Eleven 6.35 mm balls in a spindle bearing must be kept evenly apart on a 31 mm circle. Design the cage that does it. Heights are from the plane of the ball centres.

The outer ring offers a smooth 34.8 mm bore from +2.6 to +5.5 to centre the cage. Below that its bore is wider, at least 37.2 mm from the ball plane down. The inner ring is 27.3 mm across. The bearing's faces lie at +6.03 and −5.97; stay 1 mm inside both, float included.

Balls are pushed in from outside, then the outer ring comes down from above. It must not go home over an inverted cage. The cage turns at up to 14,000 rpm in grease, at up to 120 °C, sometimes damp, and the balls must never carry its weight sideways.

Our mould slides move only along the main axes, and mouldings scatter by nearly 0.2 mm. Quantity: 20,000 a year.

Because the balls enter from outside, the cage can be one closed ring with round pockets and no rivets. Glass-filled polyamide, PA6-GF30, keeps it light.

The play decides the rest. The 34.55 mm rim has 0.25 mm in the outer ring's bore, which leaves room for heat and damp. The 6.7 mm pockets have 0.35 mm, so at the drawn sizes the rim touches first and the balls stay free.

A 9 mm width leaves 1.15 mm of unbroken rim above and below each pocket, and keeps the cage as drawn over 1.2 mm inside the faces. With a 30 mm bore, the bars between pockets are 1.9 mm at their thinnest. The body widens to 35.3 mm at the lower face, too large for the 34.8 mm bore if inverted.

Eleven radial slides are beyond our moulds, so a plain ring is moulded with 1° of draft. The rim is then turned, because moulding scatter would use up most of its play, and the pockets are drilled.

CAD program (CadQuery, mm):

```python
"""Cage. A one-piece cage with a closed round pocket for each ball. Its upper rim runs in the outer ring's land."""

from math import radians, tan
import cadquery as cq

BORE = 20  # ISO 15 shaft seat
OUTSIDE = 42  # ISO 15 housing seat
WIDTH = 12
EDGE_BREAK = 0.2
BALL_D = 6.35  # 1/4 inch, ISO 3290 grade 5
BALLS = 11
PITCH_D = (BORE + OUTSIDE) / 2
OUTER_LAND_D = 34.8
LAND_PLAY = 0.25  # on diameter: an oil film, and room for the polyamide to grow in heat and damp
POCKET_PLAY = 0.35  # more than at the land, so that the land guides the cage and the balls stay free
RIM_D = OUTER_LAND_D - LAND_PLAY
RIM_HEIGHT, RIM_RAMP = 3, 1  # the guiding rim, and the ramp below it
CAGE_D = 35.3  # at the lower face: too large for the land, so the cage fits one way up only
CAGE_BORE = 30
CAGE_RECESS = 1.5  # below the upper faces
CAGE_WIDTH = WIDTH - 2 * CAGE_RECESS  # the pockets lie midway
POCKET_D = BALL_D + POCKET_PLAY
DRAFT = radians(1)


def cage_blank():
    """The cage's ring as moulded, with draft inside and outside."""
    bore, outside, face, lean = CAGE_BORE / 2, CAGE_D / 2, CAGE_WIDTH / 2, CAGE_WIDTH * tan(DRAFT)
    return (
        cq.Workplane("XZ")
        .polyline([(bore, face), (bore + lean, -face), (outside, -face), (outside - lean, face)])
        .close()
        .revolve(360, (0, 0, 0), (0, 1, 0))
        .faces(">Z")
        .edges(cq.selectors.RadiusNthSelector(0))
        .fillet(EDGE_BREAK)
    )


blank = cage_blank()
rim, outside, face = RIM_D / 2, CAGE_D / 2, CAGE_WIDTH / 2
foot = face - RIM_HEIGHT
rim_cut = (
    cq.Workplane("XZ")
    .polyline([(rim, face), (rim, foot), (outside, foot - RIM_RAMP), (outside, face)])
    .close()
    .revolve(360, (0, 0, 0), (0, 1, 0))
)
cage = (
    blank.cut(rim_cut)
    .faces(">Z")
    .edges(cq.selectors.RadiusNthSelector(-1))
    .fillet(EDGE_BREAK)
)

pocket = (
    cq.Workplane("YZ")
    .workplane(offset=PITCH_D / 2)
    .circle(POCKET_D / 2)
    .extrude(BALL_D / 2, both=True)
)
for i in range(BALLS):
    cage = cage.cut(pocket.rotate((0, 0, 0), (0, 0, 1), i * 360 / BALLS))

result = cage
```
